- Hinged top plate of a probe card tester. It holds the card's contact tower against 9.8 kN from below, and swings up 60°.
- Datum: x right, y rearward from the probing centre, z up from the column tops.
- Columns: x ±388 to ±448, at y −460 to −370 and from y 380.
- Locks pull down at x ±371, y ±415, 2.4 kN each.
- Hinge ears at x ±363, standing on z 40 from y 383 and reaching behind y 460 to their axis at y 490, z 33. Actuators push up at x ±418, y 240.
- Dock ring: on z 40, M8 screws at radius 270. It takes the tower's force; the 290 mm tower passes through.
- Card clamp: four 32 mm springs at x ±218, y ±150 and two 73 mm air cylinders at x ±218, y 0, with hoses from below, all standing at z 8.
- Camera below, up to z 20, at y 193 to 270.
- Two ribbon stacks, 83 mm wide, leave rearward at x ±176.5, z 26.
- Room: x ±448, y from −465, z to 60.
- 20 a year.

The plate spans the columns and is pushed up in its middle, so bending decides material and thickness. Steel bows a third as much as aluminium. The floor is 40 mm; at 30 mm it would bow (40 / 30)³ = 2.4 times as far. I estimate 0.12 mm at 9.8 kN, still to be tested.

Along both sides, rims 47 mm wide rise to 58 mm. They run from front to rear columns, and per millimetre of width are (58 / 40)³ = 3 times as stiff as the floor. Between them the dock ring sits low enough to stay near deck level.

- The central bore of 291 mm clears the tower by 0.5 mm all round.
- Springs and cylinders stand in pockets with 8 mm of steel left below, so the clamp adds no height.
- Camera and hoses lie in recesses from below, the ribbons in channels from above.

It is one piece of S355 plate. Recess and bore alone remove a third of the metal, which frees stresses, so it is roughed, relieved and then finished. Paint follows, with the seats of columns, dock ring, hinge ears and lock lugs, the bore, pockets and threads masked: the cylinders have only 0.1 mm all round.

CAD program (CadQuery, mm):

```python
"""Head plate."""

import math
import cadquery as cq

PITCH = {4: 0.7, 5: 0.8, 6: 1, 8: 1.25, 12: 1.75}


def pm(half, centre=0):
    """Two places, half to each side of centre."""
    return centre - half, centre + half


def grid(xs, ys):
    return [(x, y) for x in xs for y in ys]


HEAD_X, HEAD_Y, HEAD_Z, HEAD_FLOOR, HEAD_TOP, RECESS_X = 445, (-455, 460), 1000, 1040, 1058, 398
COLUMN_X = 418
COLUMN_Y = -415
BAR_Y = (-418, 444)
EAR_X = 363
RIM_X = 421
RIM_PAD_Y = (-140, 20)
FLOOR_POCKETS, FLOOR_POCKET_H = (((302, 385), (-225, -105)), ((325, 385), (77, 93))), 4  # in the head plate, ahead of and behind each dock locator
LOCK_Y = (COLUMN_Y, -COLUMN_Y)  # even about the probing centre: the head stays level under load, and its hinge takes none
JACK_HEAD_Y = 240
CAMERA_Y = 220
CAMERA_ROOF = HEAD_Z + 20
GAUGE_X = 35
CLAMP_X = 218
CLAMP_Y = 150
CLAMP_FLOOR = 1008
CLAMP_D = 73
HOSE_X, HOSE_POCKET_H = CLAMP_X + CLAMP_D / 2 + 30, 26  # for the hoses of the clamp cylinders
SPRING_D = 32
SPRING_POCKET = SPRING_D + 6
POST_HOLE = 13.5
TOWER_D = 290
HEAD_BORE = TOWER_D + 1
RIBBON_X = (128, 225)
RIBBON_Y = (198, 342)
RIBBON_Z = HEAD_FLOOR - 14
RIBBON_LID_T = 1.5

EAR_SCREWS = grid(pm(13, -EAR_X) + pm(13, EAR_X), [448])
LUG_SCREWS = grid(pm(EAR_X), pm(14, LOCK_Y[0]) + pm(14, LOCK_Y[1]))  # the rear ones clamp the hinge ears too
BAR_SCREWS = grid(pm(300), BAR_Y)
RIM_PAD_SCREWS = grid(pm(RIM_X), pm(20, RIM_PAD_Y[0]) + pm(20, RIM_PAD_Y[1]))
RIM_HOLES = grid(pm(RIM_X), pm(250))  # spare, for the motherboard changer
CLEVIS_SCREWS = [(x + s * 17, JACK_HEAD_Y - s * 33) for x in pm(COLUMN_X) for s in (-1, 1)]
CAMERA_SCREWS = list(zip((-34, GAUGE_X), pm(22, CAMERA_Y)))
DOCK_RING_SCREWS = [
    (270 * math.cos(math.radians(a)), 270 * math.sin(math.radians(a)))
    for a in (22.5 + 45 * k for k in range(8))
]
LOCATOR_SCREWS = grid(pm(355), pm(35))
RIBBON_LID_SCREWS = grid(pm(RIBBON_X[1] + 10), [388])
EYE_BOLTS = grid(pm(RIM_X), pm(330))


def block(xs, ys, zs):
    return cq.Workplane("XY", origin=(xs[0], ys[0], zs[0])).box(
        xs[1] - xs[0], ys[1] - ys[0], zs[1] - zs[0], centered=False
    )


def pocket(xs, ys, zs, radius):
    return block(xs, ys, zs).edges("|Z").fillet(radius)


def holes(points, d, start, end):
    return cq.Workplane("XY", origin=(0, 0, start)).pushPoints(points).circle(d / 2).extrude(end - start)


def tapped(points, m, reach, face, way=-1):
    """Threads that go two pitches past each screw, and the core drill three more."""
    pitch = PITCH[m]
    thread = holes(points, m, face, face + way * (reach + 2 * pitch))
    core = holes(points, round(m - pitch, 1), face, face + way * (reach + 5 * pitch))
    return thread.union(core)


# dimensioned in the machine's coordinates
plate = (
    block(pm(HEAD_X), HEAD_Y, (HEAD_Z, HEAD_TOP))
    .cut(block(pm(RECESS_X), HEAD_Y, (HEAD_FLOOR, HEAD_TOP)))
    .cut(holes([(0, 0)], HEAD_BORE, HEAD_Z, HEAD_FLOOR))
)

# clamp springs and cylinders
for ys, pocket_d, guide in ((pm(CLAMP_Y), SPRING_POCKET, POST_HOLE), ([0], CLAMP_D + 0.2, 14)):
    places = grid(pm(CLAMP_X), ys)
    plate = plate.cut(holes(places, pocket_d, CLAMP_FLOOR, HEAD_FLOOR))
    plate = plate.cut(holes(places, guide, HEAD_Z, CLAMP_FLOOR))

# wafer camera
plate = plate.cut(pocket((-210, 95), (CAMERA_Y - 30, CAMERA_Y + 60), (HEAD_Z, CAMERA_ROOF), 12))

# ribbon ways, hose pockets and floor pockets, alike on both sides
side_pockets = [
    pocket(RIBBON_X, (RIBBON_Y[0], HEAD_Y[1] + 10), (RIBBON_Z, HEAD_FLOOR), 5),
    pocket(pm(35, HOSE_X), pm(13), (HEAD_Z, HEAD_Z + HOSE_POCKET_H), 12),
]
for xs, ys in FLOOR_POCKETS:
    side_pockets.append(pocket(xs, ys, (HEAD_FLOOR - FLOOR_POCKET_H, HEAD_FLOOR), 6.5))
for side_pocket in side_pockets:
    plate = plate.cut(side_pocket).cut(side_pocket.mirror("YZ"))

# clearance holes, the bar's counterbored from below
plate = (
    plate.cut(holes(LUG_SCREWS, 11, HEAD_Z, HEAD_FLOOR))
    .cut(holes(BAR_SCREWS, 6.6, HEAD_Z, HEAD_FLOOR))
    .cut(holes(BAR_SCREWS, 11, HEAD_Z, HEAD_FLOOR - 31))
)

# threads: the reach is the screw's length less what it passes before the thread
plate = (
    plate.cut(tapped(EAR_SCREWS, 8, 25 - 9, HEAD_FLOOR))
    .cut(tapped(CLEVIS_SCREWS, 8, 25 - 7, HEAD_Z, way=1))
    .cut(tapped(DOCK_RING_SCREWS, 8, 25 - 11, HEAD_FLOOR))
    .cut(tapped(LOCATOR_SCREWS, 6, 16 - 6, HEAD_FLOOR))
    .cut(tapped(RIM_PAD_SCREWS, 5, 10 - 3, HEAD_TOP))
    .cut(tapped(RIM_HOLES, 8, 12, HEAD_TOP))
    .cut(tapped(CAMERA_SCREWS, 4, 35 - 28, CAMERA_ROOF, way=1))
    .cut(tapped(RIBBON_LID_SCREWS, 4, 8 - RIBBON_LID_T, HEAD_FLOOR))
    .cut(tapped(EYE_BOLTS, 12, 20, HEAD_TOP))
)

result = plate.translate((0, 0, -HEAD_Z))
```
